The rim frames the lid on top of a delivery robot and carries lid drive, lock and button. Datum: the point of the top face 3 behind its centre; v runs rearward in its plane, depths go down from it, mm.

- Shell: a well for an outline 388 x 384 about v = −3, sides leaning 10°, floor 9 deep. The floor is open under the lid to 4.4 outside its edge, round the button, and 176 across at the hinge. It takes 2.9 screws from below.
- Lid: 344 wide, v −163 to 150.5, needs 1.5 all round. Its foam seal, 8 wide, lands 9 deep, 2 to 10 inside the lid's edge.
- Hinge arm: 54 wide, swings through v 130 to 148.
- Hinge cheeks: M3 at (±55, 162) and (±55, 178), seats 6.5 deep.
- Lock: 2.9 screws at (−74, −173) and (−38, −173).
- Button: M16 thread, 25 mm cap, at (0, −181).

A shove on the open lid gives 17 N m, which the cheeks pass on as 210 N along the top. A person leaning on the shut lid brings 200 N. Hands, cleaning cloths, 1,000 a year.

Hinge loads and a visible face together point to a moulding in PC-ABS, which is tougher than plain ABS. All of it draws straight up and down.

The top is a 3 mm plate. Inside it a 2.5 mm wall drops to a ledge 2.5 mm thick, which reaches 16 mm under the lid, carries the seal and catches the lid when someone leans on it. The ledge is notched 57 mm wide for the hinge arm.

Ten bosses stand on the floor of the shell's well, so the screws pull plastic onto plastic without bending the plate; two more take the lock. They are 6.1 mm across, with walls under 2 mm to spare the show face.

The cheeks carry the shove, so their four 8 mm pads take heat-set M3 inserts. 210 N shared by four is 53 N each, about 3 MPa on a 4 x 4 mm insert.

The button's cap is sunk 1 mm.

Hands and cleaning cloths brush the plate's outer edge, the opening and the ledge. Sharp edges would scratch and snag there, so they are rounded by 0.5 mm. The corners of the arm's notch get 1.5 mm, which leaves the arm its way.

The inner corner between wall and ledge is loaded when someone leans on the lid. Left sharp, it would raise the bending stress there threefold or more. Rounded by 1 mm, 0.4 of the ledge's thickness, it less than doubles it, and the rounding ends over 2 mm short of the seal.

The part in FreeCAD (millimetres):

```python
"""Rim."""

import math
import FreeCAD as App
import Part
from FreeCAD import Vector

WALL = 3
PILOT = {2.9: 2.3, 3.9: 3.1}  # holes for thread-forming screws
BOSS_D = 6.1
TILT = 6
RIM = (194, 192, -3, 2.7)
WELL_LEAN = TILT + 4  # the rim's edge leans like the shell's well: the top slopes 6 degrees, and 4 more are draft for the shell's mould at the rear
LID_HALF, LID_MID, LID_FRONT, LID_REAR, LID_FULL = 172, 15, -163, 150.5, (2.7, 3.65)
LID_GAP = 1.5
LID_WALL = 2.5
LEDGE_TOP, LEDGE_UNDER, LEDGE_W = -9, -11.5, 16
EDGE_R, ROOT_R, NOTCH_R = 0.5, 1, 1.5  # edges that hands brush; the ledge's root; the corners of its notch
RIM_BOSS_ANGLES = (-72, -36, 0, 30, 54)
BUTTON_V, BUTTON_D, BUTTON_SINK = -181, 25, 1
BUTTON_THREAD = 16
HINGE_V = 176
ARM_W = 54
ARM_R = 31
CHEEK_TOP = -6.5
CHEEK_SCREW_X, CHEEK_SCREW_V = 55, (-14, 2)
LOCK_X, LOCK_V, LOCK, LOCK_PITCH, LOCK_EAR = -56, -142, (27, 35, 22), 36, (8, 2)  # its face; width, length, height
SIDES = (1, -1)


def sin(degrees):
    return math.sin(math.radians(degrees))


def cos(degrees):
    return math.cos(math.radians(degrees))


def tan(degrees):
    return math.tan(math.radians(degrees))


LOCK_SCREWS = [(LOCK_X + s * LOCK_PITCH / 2, LOCK_V - LOCK[1] + LOCK_EAR[0] / 2) for s in SIDES]


def plan_point(angle, half, length, middle, full, inset=0.0, lean=0.0):
    """A point of a bulging square, moved inward by inset."""
    c, s = cos(angle), sin(angle)
    r = (abs(c) ** full + abs(s) ** full) ** (-1 / full)
    u, v = r * c, r * s
    normal = Vector(math.copysign(abs(u) ** (full - 1), u) / half, math.copysign(abs(v) ** (full - 1), v) / length, 0)
    normal.normalize()
    return Vector((half - lean * abs(v)) * u, middle + length * v, 0) - normal * inset


def spline(points, start, end):
    """A cubic curve through the points, at the parameters 0, 1, 2..., with the given derivatives at its ends."""
    last = len(points) - 1
    poles = [points[0], points[0] + start * (1 / 3)] + points[1:-1] + [points[-1] - end * (1 / 3), points[-1]]
    for _ in range(60):  # each round brings the poles closer to the curve through all points
        for k in range(1, last):
            before = 1 / 4 if k == 1 else 1 / 6
            after = 1 / 4 if k == last - 1 else 1 / 6
            poles[k + 1] = (points[k] - poles[k] * before - poles[k + 2] * after) * (1 / (1 - before - after))
    curve = Part.BSplineCurve()
    curve.buildFromPolesMultsKnots(poles, [4] + [1] * (last - 1) + [4], [float(k) for k in range(last + 1)], False, 3)
    return curve.toShape()


def plan(half, front, rear, middle, full, inset=0.0, lean=0.0):
    """The outline of a shell seen from above: a front and a rear half that meet at y = middle."""
    fulls = full if isinstance(full, tuple) else (full, full)
    halves = []
    for start, length, n, way in ((180, front, fulls[0], -1), (0, rear, fulls[1], 1)):
        points = [plan_point(start + 180 * k / 16, half, length, middle, n, inset, lean) for k in range(17)]
        step = (length - inset) * math.pi / 16
        ends = [Vector(-way * lean / length, way, 0) * step, Vector(-way * lean / length, -way, 0) * step]
        halves.append(spline(points, *ends))
    return Part.Wire(halves)


def even_plan(sizes, inset=0.0):
    half, length, middle, full = sizes
    return plan(half, length, length, middle, full, inset)


def lid_plan(inset=0.0):
    return plan(LID_HALF, LID_MID - LID_FRONT, LID_REAR - LID_MID, LID_MID, LID_FULL, inset)


def prism(outline, *rows):
    """A solid through the rows (z, inset) of an outline, straight from each to the next."""
    return Part.makeLoft([outline(inset).translated(Vector(0, 0, z)) for z, inset in rows], True, True)


def rim_bosses():
    spots = [plan_point(a, *RIM, inset=10.5) for a in RIM_BOSS_ANGLES]
    return [(s * p.x, p.y) for p in spots for s in SIDES]


def rim_plan(inset=0.0):
    return even_plan(RIM, inset)


def notch_plan(inset=0.0):
    """The way for the hinge arm, with a round mouth toward the opening."""
    half, mouth, rear = (ARM_W + 3) / 2 - inset, LID_REAR - LEDGE_W - 0.3 - inset, HINGE_V - ARM_R + 3.5 - inset
    r = NOTCH_R
    mid = r * (1 - cos(45))

    def line(x1, y1, x2, y2):
        return Part.LineSegment(Vector(x1, y1, 0), Vector(x2, y2, 0)).toShape()

    def arc(*points):
        return Part.Arc(*[Vector(x, y, 0) for x, y in points]).toShape()

    return Part.Wire([
        line(half + 4, mouth - 5, half + 4, mouth),
        line(half + 4, mouth, half + r, mouth),
        arc((half + r, mouth), (half + mid, mouth + mid), (half, mouth + r)),
        line(half, mouth + r, half, rear - r),
        arc((half, rear - r), (half - mid, rear - mid), (half - r, rear)),
        line(half - r, rear, -half + r, rear),
        arc((-half + r, rear), (-half + mid, rear - mid), (-half, rear - r)),
        line(-half, rear - r, -half, mouth + r),
        arc((-half, mouth + r), (-half - mid, mouth + mid), (-half - r, mouth)),
        line(-half - r, mouth, -half - 4, mouth),
        line(-half - 4, mouth, -half - 4, mouth - 5),
        line(-half - 4, mouth - 5, half + 4, mouth - 5),
    ])


def ledge_way(outline, inset):
    """It cuts an outline through the ledge and rounds the upper and the lower edge, each in three flats."""
    bend = [(EDGE_R * sin(a), EDGE_R * (1 - cos(a))) for a in (0, 30, 60)] + [(1.134 * EDGE_R, 1.5 * EDGE_R)]  # the last flat runs out past the ledge's face
    below = [(LEDGE_UNDER + EDGE_R - rise, inset + 0.1 - out) for rise, out in bend[::-1]]
    above = [(LEDGE_TOP - EDGE_R + rise, inset - out) for rise, out in bend]
    return prism(outline, *below, *above)


opening = prism(lid_plan, (LEDGE_TOP, 0.15 - LID_GAP), (1, -LID_GAP))
root = [e for e in opening.Edges if abs(e.CenterOfMass.z - LEDGE_TOP) < 0.01]
opening = opening.makeFillet(ROOT_R, root)  # the ledge's root bears a leaning person

rim = prism(rim_plan, (-WALL, WALL * tan(WELL_LEAN)), (0, 0))
rim = rim.fuse(prism(lid_plan, (LEDGE_UNDER, -LID_GAP - LID_WALL + 0.3), (-1, -LID_GAP - LID_WALL))).removeSplitter()
rim = rim.cut(opening)
rim = rim.makeFillet(EDGE_R, [e for e in rim.Edges if abs(e.CenterOfMass.z) < 0.01])
rim = rim.cut(ledge_way(lid_plan, LEDGE_W))
rim = rim.cut(ledge_way(notch_plan, -0.1))

bosses, holes = [], []
for x, v in rim_bosses() + LOCK_SCREWS:
    spot = Vector(x, v, LEDGE_TOP)
    bosses.append(Part.makeCone(BOSS_D / 2 - 0.15, BOSS_D / 2, -WALL - LEDGE_TOP, spot))
    holes.append(Part.makeCylinder(PILOT[2.9] / 2, 7.5, spot))
for s in SIDES:
    for v in CHEEK_SCREW_V:
        spot = Vector(s * CHEEK_SCREW_X, HINGE_V + v, CHEEK_TOP)
        bosses.append(Part.makeCone(4, 4.1, -WALL - CHEEK_TOP, spot))
        holes.append(Part.makeCylinder(2, 5, spot))  # for an M3 heat-set insert
rim = rim.multiFuse(bosses).removeSplitter()
rim = rim.cut(holes)

rim = rim.cut(Part.makeCylinder(BUTTON_D / 2 + 0.2, BUTTON_SINK, Vector(0, BUTTON_V, -BUTTON_SINK)))
rim = rim.cut(Part.makeCylinder(BUTTON_THREAD / 2 + 0.1, WALL, Vector(0, BUTTON_V, -WALL)))

result = rim
Part.show(result)
```
